An upright pressure tube holds the membrane of a water purifier. Two of these parts, one above the other, hold the tube to a wall; it is pushed in from the front by hand.

The datum is the tube's axis at the part's mid-height.

- The tube has two beads 63 mm across, 4 mm above and 4 mm below the datum.
- At the lower place, two collars 69 mm across stand 20.6 mm apart around the part, which must keep the tube from moving up or down.
- The wall offers two bosses, 7.2 mm across with 2.7 mm pilot holes. Their faces lie 40 mm behind the axis, 18 mm above and below the datum.
- Valves stand 46 mm to one side of the axis, their feet on the wall 35 mm.
- Pulling the membrane out loads the tube upward with an estimated 130 N, to be tested. The lower part may have to take it all.
- Surroundings are 2 to 35 °C and may get wet.
- Make 6,000 a year, all alike.

The tube goes in by hand, so the part is an open spring ring. Acetal is chosen because it bends far and springs back, and injection moulding makes ring and foot in one piece.

The ring is 4 mm thick and wraps 264° of the tube. Its mouth is about 47.5 mm wide, so each arm gives (63 - 47.5) / 2 = 7.8 mm as the beads pass, then closes behind them. The bore is 62.8 mm at mid-height, and 1° of draft opens it to about 63 mm where the beads lie.

Only a neck 4 mm wide joins the ring to its foot, with a gap of about 1.5 mm on either side of it. The arms can therefore flex over nearly their whole length. Acetal cracks easily from sharp corners, and every load on the tube passes through this neck, so its inside corners are rounded to 0.5 mm at both ring and foot. The gap has room for both rounds. At the foot they also run over the neck's top and bottom, which an upward pull on the tube strains most.

The ring is 20 mm high and fits between the collars with 0.6 mm of play, so it stops the tube both ways. The foot is a flat plate 12 x 48 mm and about 3 mm thick. Its two 4 mm screw holes lie beyond the ring's ends, where a screwdriver reaches them before the tube goes in.

The model, in FreeCAD:

```python
"""Housing clip."""

import FreeCAD as App
import Part
from FreeCAD import Vector
from math import cos, radians, sin, sqrt, tan

DRAFT = 0.5
SLOPE = tan(radians(DRAFT))
BOSS_X = 12
EAR_T = 3
HOUSING_X = 52
CLIP_R = 31.5
CLIP_W = 20
CLIP_EAR = 18
NECK_R = 0.5  # acetal cracks from sharp corners
NECK_SINK = 0.01  # the rounds run a little into the foot, so that they fuse with it


def rise(run, angle):
    return run * tan(radians(angle))


def arc_points(centre, radius, start, end):
    """Start, middle and end of an arc between two unit directions."""
    middle = (start + end).normalize()
    return [centre + way * radius for way in (start, middle, end)]


r, foot = CLIP_R - 0.08, BOSS_X - HOUSING_X
ear_x = foot + EAR_T + (CLIP_EAR - 3) * SLOPE


def ring_profile(inset, z):
    """The open ring with rounded ends and its neck, drawn in by inset."""
    along = Vector(cos(radians(48)), sin(radians(48)), 0)
    across = Vector(-sin(radians(48)), cos(radians(48)), 0)
    neck = Vector(-sqrt((r + 4 + NECK_R) ** 2 - (2 + NECK_R) ** 2), 2 + NECK_R, 0)
    outer = along * sqrt((r + 3) ** 2 - 1) + across
    inner = along * sqrt((r + 1) ** 2 - 1) + across

    root = Vector(ear_x - abs(z) * SLOPE - NECK_SINK + NECK_R + inset, 2 + NECK_R, 0)

    points = [Vector(foot + 1 + inset, 2 + NECK_R, 0)]
    points += arc_points(neck, NECK_R + inset, Vector(0, -1, 0), Vector(neck).normalize() * -1)
    points += arc_points(outer, 1 - inset, Vector(outer).normalize(), across * -1)
    points += arc_points(inner, 1 - inset, across * -1, Vector(inner).normalize() * -1)
    points += arc_points(root, NECK_R + inset, Vector(-1, 0, 0), Vector(0, -1, 0))
    a = [Vector(p.x, p.y, z) for p in points]
    b = [Vector(p.x, -p.y, z) for p in points]
    curves = [
        Part.LineSegment(a[0], a[10]),
        Part.Arc(a[10], a[11], a[12]),
        Part.LineSegment(a[12], a[1]),
        Part.Arc(a[1], a[2], a[3]),
        Part.Arc(a[3], Vector(0, r + 4 - inset, z), a[4]),
        Part.Arc(a[4], a[5], a[6]),
        Part.LineSegment(a[6], a[7]),
        Part.Arc(a[7], a[8], a[9]),
        Part.Arc(a[9], Vector(-r - inset, 0, z), b[9]),
        Part.Arc(b[9], b[8], b[7]),
        Part.LineSegment(b[7], b[6]),
        Part.Arc(b[6], b[5], b[4]),
        Part.Arc(b[4], Vector(0, -(r + 4 - inset), z), b[3]),
        Part.Arc(b[3], b[2], b[1]),
        Part.LineSegment(b[1], b[12]),
        Part.Arc(b[12], b[11], b[10]),
        Part.LineSegment(b[10], b[0]),
        Part.LineSegment(b[0], a[0]),
    ]
    return Part.Wire([c.toShape() for c in curves])


# the ring is widest at mid height and tapers both ways; it is drawn too high, then trimmed
height = CLIP_W / 2
drawn = height + 1
inset = rise(drawn, 1)
ring = Part.makeLoft(
    [ring_profile(inset, -drawn), ring_profile(0, 0), ring_profile(inset, drawn)], True, True
)

# the trim has a rounded edge, which rounds the neck's top and bottom into the foot
trim = Part.makeBox(100, 100, 5, Vector(ear_x - drawn * SLOPE - 2 * NECK_SINK, -50, height))
edge = min(trim.Edges, key=lambda e: e.CenterOfMass.x + e.CenterOfMass.z)
trim = trim.makeFillet(NECK_R, [edge])
ring = ring.cut(trim).cut(trim.mirror(Vector(0, 0, 0), Vector(0, 0, 1)))

ear_height = CLIP_EAR + 6
ear_inset = ear_height * SLOPE
ear = Part.makeWedge(
    foot, 0, -6, -6 + ear_inset, foot,
    ear_x, ear_height, 6, 6 - ear_inset, ear_x - ear_inset,
)
ear = ear.rotated(Vector(0, 0, 0), Vector(1, 0, 0), 90)
ear = ear.cut(Part.makeCylinder(2, 10, Vector(foot - 2, 0, CLIP_EAR), Vector(1, 0, 0)))
ear = ear.fuse(ear.mirror(Vector(0, 0, 0), Vector(0, 0, 1))).removeSplitter()

clip = ring.fuse(ear).removeSplitter()

result = clip
Part.show(result)
```
